A white lamp under a drone's tail tells the pilot which way the craft points, and this part seats it on the curved shell, 120 times a year. It holds a cup-shaped lens, 27 mm across outside and 24 inside, over a round circuit board of 23 × 0.8 mm, and must aim them downward and 28° aft; with x aft from the craft's centre and depths below the plane of its arms, the centre of the lens's seat is at x = 202, 103 deep, while the shell's underside rises from about 110 deep at x = 182 to 90 at x = 217 and has a 6 mm hole at x = 200 for a 2 mm lead. Rain and vibration are the only loads.

With so little load, the work is all in fitting a round lamp to a sloping skin. The base is a ring 35 mm across whose underside is cut to the shell's surface, with 0.2 mm left for glue. As the skin is nearly parallel to the lamp here, the ring stays low.

The lens drops into a recess 27.2 mm across and 2 mm deep, where glue seals it. The board lies inside the lens on the same floor. A 16 mm bore under it gives the lead and its solder joints room, and leaves a ledge 3.5 mm wide all round to carry the board. The outer rim is rounded at 2 mm.

PA12, sintered, suits the free-form foot at this number. It is painted like the shell, with the bonding faces masked.

The part in build123d (millimetres):

```python
"""Tail lamp base.

The origin is the centre of the lens's seat, and z points out through the lens: on the craft, down and 28 degrees aft.
HULL and TAIL_LAMP are in the craft's own frame: x aft from its centre, heights from the plane of its arms.
"""

import functools
import math
from build123d import *

GLUE = 0.2  # bond line on the shells
DRAFT = 0.08  # slope of the shells at their parting
SKIRT = 6  # the skins run on past the parting, where they are trimmed
BELLY = -125  # flat of the belly
HULL = [
    (-344, 5, 2, 5, 4, 4, 8, 8, 5),
    (-340, 18, 4, 17, 14, 14, 22, 22, 18),
    (-332, 30, 8, 28, 28, 24, 40, 40, 38),
    (-315, 42, 13, 38, 46, 33, 61, 61, 62),
    (-290, 54, 17, 46, 65, 42, 83, 83, 85),
    (-252, 67, 21, 53, 85, 51, 104, 104, 104),
    (-217, 76, 23, 57, 100, 57, 120, 131, 115),
    (-182, 83, 25, 60, 110, 62, 133, 159, 122),
    (-120, 91, 27, 64, 121, 67, 146, 196, -BELLY),
    (-50, 95, 30, 66, 127, 69, 153, 237, -BELLY),
    (0, 94, 32, 66, 128, 68, 154, 260, -BELLY),
    (50, 90, 33, 63, 127, 66, 154, 240, -BELLY),
    (120, 81, 33, 54, 121, 59, 147, 204, -BELLY),  # rear of the belly
    (182, 69, 32, 43, 108, 50, 131, 172, 110),
    (217, 59, 31, 35, 96, 43, 115, 147, 90),
    (238, 49, 29, 27, 83, 37, 100, 114, 74),
    (254, 40, 26, 21, 69, 31, 85, 85, 59),
    (267, 29, 20, 17, 46, 19, 60, 60, 41),
    (278, 16, 9, 12, 20, 11, 29, 29, 19),
    (283, 5, 2, 5, 4, 4, 8, 8, 5),
]
STRAKE_TOP, STRAKE_UNDER = 26, 32  # the strakes' thickness near their edge
FIN_Y, FIN_W, FIN_SWEEP, FIN_FROM, FIN_TO = 76, 20, 10, 180, 250  # the shoulders end in two tail fins
LAMP_BASE_D = 35
LAMP_RIM = 2
LENS_D = 27
LAMP_BORE = 16
TAIL_LAMP = (202, -103, 28)  # x, height, tilt


def bends(points, closed=False):
    """For each corner (point, radius): where its arc begins, its middle and its end, and the headings in and out."""
    out = []
    for k in range(len(points)) if closed else range(1, len(points) - 1):
        (a, _), (p, r), (b, _) = points[k - 1], points[k], points[(k + 1) % len(points)]
        u, v = (p - a).normalized(), (b - p).normalized()
        half = math.radians(u.get_angle(v)) / 2
        middle = p + (v - u).normalized() * (r / math.cos(half) - r) if r else p
        out.append((p - u * r * math.tan(half), middle, p + v * r * math.tan(half), u, v))
    return out


def outline(points):
    """A polygon of (x, y) or (x, y, corner radius), anticlockwise whichever way it is given."""
    if sum(a[0] * b[1] - a[1] * b[0] for a, b in zip(points, points[1:] + points[:1])) < 0:
        points = points[::-1]
    arcs, edges = bends([(Vector(p[0], p[1]), p[2] if len(p) > 2 else 0) for p in points], True), []
    for (start, middle, end, _, _), following in zip(arcs, arcs[1:] + arcs[:1]):
        if (end - start).length > 1e-6:
            edges.append(Edge.make_three_point_arc(start, middle, end))
        if (following[0] - end).length > 1e-6:
            edges.append(Edge.make_line(end, following[0]))
    return Face(Wire(edges))


def section(points):
    """Half the section of a round piece about z, as (radius, z)."""
    return Plane.XZ * outline(points)


def even(rows, count):
    """Rows on smooth curves through the given ones, closer together toward both ends."""
    steps = [math.hypot(b[0] - a[0], 0.8 * max(abs(v - u) for u, v in zip(a[1:], b[1:]))) for a, b in zip(rows, rows[1:])]
    rates = [[(v - u) / h for u, v in zip(a, b)] for a, b, h in zip(rows, rows[1:], steps)]
    slopes = [rates[0], *([2 * p * q / (p + q) if p * q > 0 else 0 for p, q in zip(a, b)] for a, b in zip(rates, rates[1:])), rates[-1]]
    out = []
    for i in range(count):
        u = i / (count - 1)
        s, k = sum(steps) * (u - 0.8 * math.sin(math.tau * u) / math.tau), 0
        while k < len(steps) - 1 and s > steps[k]:
            s, k = s - steps[k], k + 1
        t, h = s / steps[k], steps[k]
        out.append([(1 + 2 * t) * (1 - t) ** 2 * a + t * (1 - t) ** 2 * h * p + t * t * (3 - 2 * t) * b + t * t * (t - 1) * h * q for a, b, p, q in zip(rows[k], rows[k + 1], slopes[k], slopes[k + 1])])
    return out


def flank(y0, h0, hull, tip, edge):
    """From the shoulder down to the parting: a plain cheek, which grows into the strake."""
    span = max(tip - hull, 0)
    t = min(span / 50, 1)
    grown, root = t * t * (3 - 2 * t), edge + 0.08 * min(span, 100)
    cheek = [(y0 + (hull - y0) * a, h0 * b) for a, b in ((0.36, 0.82), (0.6, 0.66), (0.76, 0.5), (0.86, 0.35), (0.93, 0.21))]
    strake = [((y0 + hull) / 2, (h0 + root) / 2 + 2), (hull - 3, root + 1), (hull + 0.2 * span, root - 0.01 * span), (tip - 0.2 * span - 14, edge), (tip - 5, edge - 6)]
    return [(a[0] + (b[0] - a[0]) * grown + span * (1 - grown) * k / 4, a[1] + (b[1] - a[1]) * grown) for k, (a, b) in enumerate(zip(cheek, strake))]


def cage(row, side):
    """Control points of one cross-section of the upper (1) or lower (-1) skin."""
    x, spine, spine_w, deck, shoulder_y, shoulder, hull, tip, belly = row
    k = min(hull / 120, 1)
    if side > 0:
        valley = min(1.6 * spine_w, 0.68 * shoulder_y)
        half = [(0.22 * valley, spine), (0.57 * valley, deck + 0.4 * (spine - deck)), (valley, deck), ((valley + shoulder_y) / 2 - 4 * k, (deck + shoulder) / 2), (shoulder_y - 8 * k, shoulder + k), (shoulder_y + 6 * k, 0.95 * shoulder)]
    else:
        half = [(hull * a, belly * b) for a, b in ((0.2, 1), (0.42, 1), (0.6, 1), (0.78, 0.84), (0.89, 0.64))]
    half += flank(*half[-1], hull, tip, STRAKE_TOP if side > 0 else STRAKE_UNDER)
    half += [(max(tip, hull) - DRAFT * h, h) for h in (min(3 * k, half[-1][1] / 2), -2, -SKIRT)]
    swept = FIN_SWEEP * min(max((x - FIN_FROM) / (FIN_TO - FIN_FROM), 0), 1) ** 2
    half = [(x + swept * math.exp(-(((y - FIN_Y) / FIN_W) ** 2)), y, h) for y, h in half]
    return [Vector(x, -y, h) for x, y, h in half[::-1]] + [Vector(p) for p in half]


@functools.cache
def skin(side, out=0.0):
    """All that lies within a surface `out` outside the upper (1) or lower (-1) skin."""
    net, wires = [cage(row, side) for row in even(HULL, 64)], []
    for i, row in enumerate(net):
        before, after, points = net[max(i - 1, 0)], net[min(i + 1, len(net) - 1)], []
        for j, p in enumerate(row):
            across = (row[j + 1] - p if j < len(row) - 1 else p - row[j - 1]).normalized() + (p - row[j - 1] if j else row[1] - p).normalized()
            q = p + (after[j] - before[j]).cross(across).normalized() * (out / math.sqrt(across.length / 2))
            x = q.X if 0 < i < len(net) - 1 else row[0].X + (out if i else -out)
            h = q.Z if 0 < j < len(row) - 1 else -SKIRT
            points.append(Vector(x * (1 - DRAFT * min(h, 20) / 250), q.Y, side * h))
        knots = [0] * 3 + list(range(len(points) - 2)) + [len(points) - 3] * 3
        wires.append(Wire([Edge.make_bspline(points, knots, 3), Edge.make_line(points[-1], points[0])]))
    return Solid.make_loft(wires)


def lamp_cup(depth):
    """Seat of a lens and its board, whose floor is z = 0."""
    return section([(LAMP_BORE / 2, -depth), (LAMP_BASE_D / 2, -depth), (LAMP_BASE_D / 2, LAMP_RIM, 2), (LENS_D / 2 + 0.1, LAMP_RIM), (LENS_D / 2 + 0.1, 0), (LAMP_BORE / 2, 0)])


TAIL_SEAT = Pos(TAIL_LAMP[0], 0, TAIL_LAMP[1]) * Rot(0, 180 - TAIL_LAMP[2], 0)

with BuildPart() as base:
    revolve(lamp_cup(9), Axis.Z)
    add(TAIL_SEAT.inverse() * skin(-1, GLUE), mode=Mode.SUBTRACT)

result = base.part
```
